One piece hangs a whole bathroom cabinet on the wall: 370 N at proof load, through two 5 mm screws with 14 mm heads, in wall holes that may be 1.5 mm off. It lies against the front of a 3 mm back, between sides 570 mm apart, and up against the top board. From the middle of the top's underside, borders 9 mm thick fill the corners from 245 mm outward; at 257 mm, 9 mm in front of the back, they have 2.8 mm pilots for 4 x 40 screws that should bite 17 mm. The wall screws sit 150 mm either side and 34 mm down, and 3 x 12 back screws sit at 50 and 190 mm on the same line. A screwdriver must reach cam locks 33 mm in front of the back, the air is damp, and 20,000 are made a year.

The cabinet's weight comes down through the corner borders, so I let them lie on the rail instead of hanging on screws. Notches 40 mm long and 9 mm high at both ends take them.

Pine, 568 x 50 x 18 mm with the grain along it, is strong in this direction. With 185 N at a notch's outer end, 134 mm from the wall screw, bending at the 9 mm hole is about 4 MPa, which pine bears easily. The 18 mm thickness leaves 15 mm to the cams' axis for the screwdriver.

The 9 mm wall holes give a 5 mm screw 2 mm each way. The screws into the top are sunk in 10 mm bores, 18 mm deep from below; that leaves 23 mm of wood under the borders, so a 40 mm screw bites the 17 mm wanted. The rail is sawn, routed, drilled and painted.

The model, in CadQuery:

```python
"""Hanging rail. The end borders, from which the sides hang, lie in its notches and are screwed down there.

The origin is the middle of the rail's underside, 50 mm below the top's underside and 9 mm in front of the back; z points up, y to the wall.
"""

import cadquery as cq

SIDE_H = 422
BOARD_T = 12
BORDER_T = 9
BORDER_Z = BOARD_T + SIDE_H
TOP_Z = BORDER_Z + BORDER_T
SMALL_L = 12
SMALL_PILOT = 2
LARGE_D = 4
LARGE_L = 40
LARGE_CLEAR = 4.5
WALL_HOLE = 9  # the cabinet is levelled by 2 each way before the wide heads clamp it
PILOT_SPARE = 0.5  # a pilot hole is so much deeper than its screw
BACK_T = 3
HANGER_L, HANGER_H, HANGER_T, NOTCH_L = 568, 50, 18, 40
HANGER_SCREW_X, HANGER_BITE, HANGER_BORE = 257, 17, 10  # a sunk screw goes through an end border and on into the top
WALL_SCREW_X, ROW_X = 150, (50, 190)  # wall screws; back screws into rail and bottom
HANGER_ROW_DROP = 25  # a drill's chuck on the wall screws passes under the front border
HANGER_Z = TOP_Z - HANGER_H
HANGER_ROW_Z = BORDER_Z - HANGER_ROW_DROP
HANGER_SCREW_Z = BORDER_Z + HANGER_BITE - LARGE_L
BACK_PILOT_DEPTH = SMALL_L - BACK_T + PILOT_SPARE
HANDS = (-1, 1)

row, seat = HANGER_ROW_Z - HANGER_Z, HANGER_SCREW_Z - HANGER_Z
rail = (
    cq.Workplane("XY")
    .box(HANGER_L, HANGER_T, HANGER_H, centered=(True, True, False))
    .faces(">Z")
    .workplane(origin=(0, 0, 0))
    .pushPoints([(s * (HANGER_L - NOTCH_L) / 2, 0) for s in HANDS])
    .rect(NOTCH_L, HANGER_T)
    .cutBlind(-BORDER_T)
)
rail = (
    rail.faces("<Z")
    .workplane(origin=(0, 0, 0))
    .pushPoints([(s * HANGER_SCREW_X, 0) for s in HANDS])
    .hole(HANGER_BORE, seat)
    .faces("<Z")
    .workplane(offset=-seat, origin=(0, 0, 0))
    .pushPoints([(s * HANGER_SCREW_X, 0) for s in HANDS])
    .cskHole(LARGE_CLEAR, 2 * LARGE_D, 90)
)
rail = (
    rail.faces(">Y")
    .workplane(origin=(0, 0, row))
    .pushPoints([(s * WALL_SCREW_X, 0) for s in HANDS])
    .hole(WALL_HOLE)
    .pushPoints([(s * x, 0) for s in HANDS for x in ROW_X])
    .hole(SMALL_PILOT, BACK_PILOT_DEPTH)
)

result = rail
```
